Between two planetary stages of a small wheel drive sits a rotating part that carries three planets and drives the next three. Please design it. Let z = 0 be its plate's face toward the wheel.

Its own planets have 18 teeth, are 4.5 mm wide and turn on hardened 4 mm m6 dowels, 8 mm long, at 9 mm from the axis. Leave 0.1 mm of pin free on each side of them. They run in a ring gear whose tooth tips lie on 26.2 mm.

The planets that it drives also have 18 teeth, module 0.5, 20°, on a 9 mm orbit. They lie from z = −7.6 to −0.6, and a slower neighbour's face is at −7.7. A loose washer of 10.4 mm bore lies against the plate there.

It has no bearing. It passes 1.3 N·m at peak, friction losses included, and turns at 220 rpm in grease. 200,000 a year.

Plate and sun are one sintered steel piece, so no joint has to carry the 1.3 N·m and the press forms the teeth.

Equal planets on a 9 mm orbit ask for an 18-tooth sun. It is 7.5 mm long and stops 0.2 mm short of the neighbour. Each mesh carries 1.3 N·m / (3 × 4.5 mm) = 96 N, about 90 MPa at the tooth root, so the sun is induction-hardened. The plate stays soft enough to ream. Without a bearing, the sun centres itself between its three planets.

The plate is 3.3 mm thick: the dowel's 8 mm less the planet and 0.2 mm of free pin. At 25.4 mm across it clears the ring gear by 0.4 mm a side. The pin holes are reamed to 3.99 mm, which holds an m6 dowel by 0.006 to 0.022 mm; a 0.3 mm chamfer leads it in. A 2.2 mm bore runs through the middle.

The model, in build123d:

```python
"""Second carrier."""

import math
from build123d import *

MODULE = 0.5
PRESSURE_ANGLE = 20
PLANETS = 3
SUN_TEETH = PLANET_TEETH = 18
THIN_SUN = 0.05
SLOW_ORBIT = MODULE * (SUN_TEETH + PLANET_TEETH) / 2
PLASTIC_W = 6
SECOND_W = 4.5
STEEL_W = 7
SHORT_PIN_L = 10
SECOND_PIN_L = 8
LONG_PIN_L = 12
PIN_HOLE = 3.99
PIN_LEAD = 0.3
CARRIER_D = 25.4
CARRIER_BORE = 2.2
END_PLAY = 0.1
CARRIER_1_T, CARRIER_2_T, CARRIER_3_T = (pin - planet - 2 * END_PLAY for pin, planet in ((SHORT_PIN_L, PLASTIC_W), (SECOND_PIN_L, SECOND_W), (LONG_PIN_L, STEEL_W)))
THRUST_T = 0.3
STAGE_GAP = THRUST_T + 2 * END_PLAY
UP = (Align.CENTER, Align.CENTER, Align.MIN)


def polar(radius, angle):
    return radius * math.cos(math.radians(angle)), radius * math.sin(math.radians(angle))


def gear(teeth, shift=0.0, thin=THIN_SUN, ring=False):
    """An involute outline with a tooth on +x and round roots; for a ring gear, the outline of its hollow."""
    alpha = math.radians(PRESSURE_ANGLE)
    pitch = MODULE * teeth / 2
    base, middle = pitch * math.cos(alpha), pitch + shift * MODULE
    thick = MODULE * (math.pi / 2 + 2 * shift * math.tan(alpha)) + (thin if ring else -thin)
    low, high = (middle - 0.8 * MODULE, middle + 1.2 * MODULE) if ring else (middle - 1.05 * MODULE, middle + MODULE)
    floor, crest = (low, middle + 1.38 * MODULE) if ring else (middle - 1.25 * MODULE, high)
    start = max(low, base)

    def half(radius):
        rolled = math.acos(min(base / radius, 1))
        return math.degrees(thick / (2 * pitch) + math.tan(alpha) - alpha - math.tan(rolled) + rolled)

    with BuildSketch() as outline:
        with BuildLine():
            for k in range(teeth):
                at, step = k * 360 / teeth, 360 / teeth
                for side in (-1, 1):
                    ThreePointArc(*[polar(r, at + side * half(r)) for r in (start, (start + high) / 2, high)])
                    if low < start:
                        Line(polar(low, at + side * half(low)), polar(start, at + side * half(low)))
                ThreePointArc(polar(high, at - half(high)), polar(crest, at), polar(high, at + half(high)))
                ThreePointArc(polar(low, at + half(low)), polar(floor, at + step / 2), polar(low, at + step - half(low)))
        make_face()
    return outline.sketch


def carrier_plate(orbit, thickness):
    """A plate from z = 0 up, with a led-in hole for each planet's pin."""
    with BuildPart() as plate:
        Cylinder(CARRIER_D / 2, thickness, align=UP)
        with Locations((0, 0, thickness)), PolarLocations(orbit, PLANETS):
            CounterSinkHole(PIN_HOLE / 2, PIN_HOLE / 2 + PIN_LEAD, counter_sink_angle=90)
    return plate.part


orbit = SLOW_ORBIT
thickness = CARRIER_2_T
planet_width = STEEL_W

with BuildPart() as carrier:
    add(carrier_plate(orbit, thickness))
    with BuildSketch():
        add(gear(SUN_TEETH))
    extrude(amount=-planet_width - STAGE_GAP)
    Hole(CARRIER_BORE / 2)

result = carrier.part
```
